Splits a spray tank's outlet between two pumps and lets the tank drain.
- Datum: the end of the tank's neck; depths go down.
- Neck: flat end with a 27 mm bore, sealed by a 33 x 3 mm O-ring. A flange on the neck has four M4 threads at ±20.5 mm each way.
- Two pumps, one on each side, 16 mm down. Each has an M20 x 1.5 stud that enters 11 mm, an 18 x 2 mm O-ring on a plain 18 mm land between the stud's threads, and a 26 mm washer; it is turned to its heading, then locked by a nut.
- From below: a drain plug, M32 x 1.5 with 9 mm of thread and a 32 x 2 mm O-ring. It carries a 26 mm strainer up into the tank, with a 30 mm collar 4.2 mm down.
- A flowmeter hangs underneath on two of the four screws.
- Pressure: 0.05 bar. Pesticides, fertiliser.
- 200 a year.

Most of this part is concentric: neck seal, strainer chamber and drain thread. I turn it from acetal bar, which threads well and withstands the wet. At 200 a year a mould with three threaded cores wouldn't pay.

The body is 70 mm across and 36 mm high. Two flats 54 mm apart give each pump's washer a flat seat. Between flat and chamber there are 11.7 mm of wall, enough for the 11 mm stud.

Each port starts with a recess of 21.2 x 2.7 mm for the O-ring. The seal is made there and not on the thread, so a pump can stop at any heading.

The top groove is 2.3 mm deep and squeezes the 3 mm O-ring by 0.7 mm. Below the 27 mm bore, the chamber opens to 30.5 mm. The step holds the strainer's collar down in the body, and the strainer leaves with the drain plug. Four 4.5 mm holes run right through, so two of the screws hold the flowmeter as well.

CAD program (CadQuery, mm):

```python
"""Manifold."""

import cadquery as cq

CLEAR = {2: 2.4, 3: 3.4, 4: 4.5, 5: 5.5, 6: 6.6}
SMALL_LEAD_IN = 0.4  # lead-in chamfer of the pumps' O-ring recesses
PUMP_RING_SEAT = (21.2, 2.7)
OUTLET_BORE = 27
FLANGE_SCREWS = 20.5
OUTLET_GROOVE = (40.2, 32.4, 2.3)
MANIFOLD_D = 70
MANIFOLD_FLATS = 54
MANIFOLD_H = 36
PORT_Z = -16
PORT_D = 20
FINE_PITCH = 1.5
PLUG_D = 32
PLUG_THREAD = 9
PLUG_RING_SEAT = (37.4, 1.5)
STRAINER_COLLAR = -4

CHAMBER = PLUG_D - FINE_PITCH
MANIFOLD_OUTSIDE = [(MANIFOLD_D / 2 - 1, -MANIFOLD_H), (MANIFOLD_D / 2, 1 - MANIFOLD_H), (MANIFOLD_D / 2, -1), (MANIFOLD_D / 2 - 1, 0)]
MANIFOLD_INSIDE = [(OUTLET_BORE / 2, 0), (OUTLET_BORE / 2, STRAINER_COLLAR), (CHAMBER / 2, STRAINER_COLLAR), (CHAMBER / 2, PLUG_THREAD + 1 - MANIFOLD_H), (PLUG_D / 2, PLUG_THREAD + 1 - MANIFOLD_H),
                   (PLUG_D / 2, PLUG_RING_SEAT[1] - MANIFOLD_H), (PLUG_RING_SEAT[0] / 2, PLUG_RING_SEAT[1] - MANIFOLD_H), (PLUG_RING_SEAT[0] / 2, -MANIFOLD_H)]

manifold = (
    cq.Workplane("XZ")
    .polyline(MANIFOLD_OUTSIDE + MANIFOLD_INSIDE)
    .close()
    .revolve(360, (0, 0), (0, 1))
)

outlet_groove = (
    cq.Workplane("XY")
    .circle(OUTLET_GROOVE[0] / 2)
    .circle(OUTLET_GROOVE[1] / 2)
    .extrude(-OUTLET_GROOVE[2])
)
manifold = manifold.cut(outlet_groove)

flats = cq.Workplane("XY").box(MANIFOLD_FLATS, 2 * MANIFOLD_D, 4 * MANIFOLD_H)
manifold = manifold.intersect(flats)

# O-ring recess of a pump, with its lead-in
face_x = MANIFOLD_FLATS / 2
seat_r = PUMP_RING_SEAT[0] / 2
pump_recess = (
    cq.Workplane("XZ", origin=(0, 0, PORT_Z))
    .polyline([
        (face_x - PUMP_RING_SEAT[1], 0),
        (face_x, 0),
        (face_x, seat_r + SMALL_LEAD_IN),
        (face_x - SMALL_LEAD_IN, seat_r),
        (face_x - PUMP_RING_SEAT[1], seat_r),
    ])
    .close()
    .revolve(360, (0, 0), (1, 0))
)
manifold = manifold.cut(pump_recess).cut(pump_recess.mirror("YZ"))

port = (
    cq.Workplane("YZ", origin=(0, 0, PORT_Z))
    .circle(PORT_D / 2)
    .extrude(MANIFOLD_D, both=True)
)
manifold = manifold.cut(port)

flange_holes = (
    cq.Workplane("XY")
    .rarray(2 * FLANGE_SCREWS, 2 * FLANGE_SCREWS, 2, 2)
    .circle(CLEAR[4] / 2)
    .extrude(2 * MANIFOLD_H, both=True)
)
manifold = manifold.cut(flange_holes)

result = manifold
```
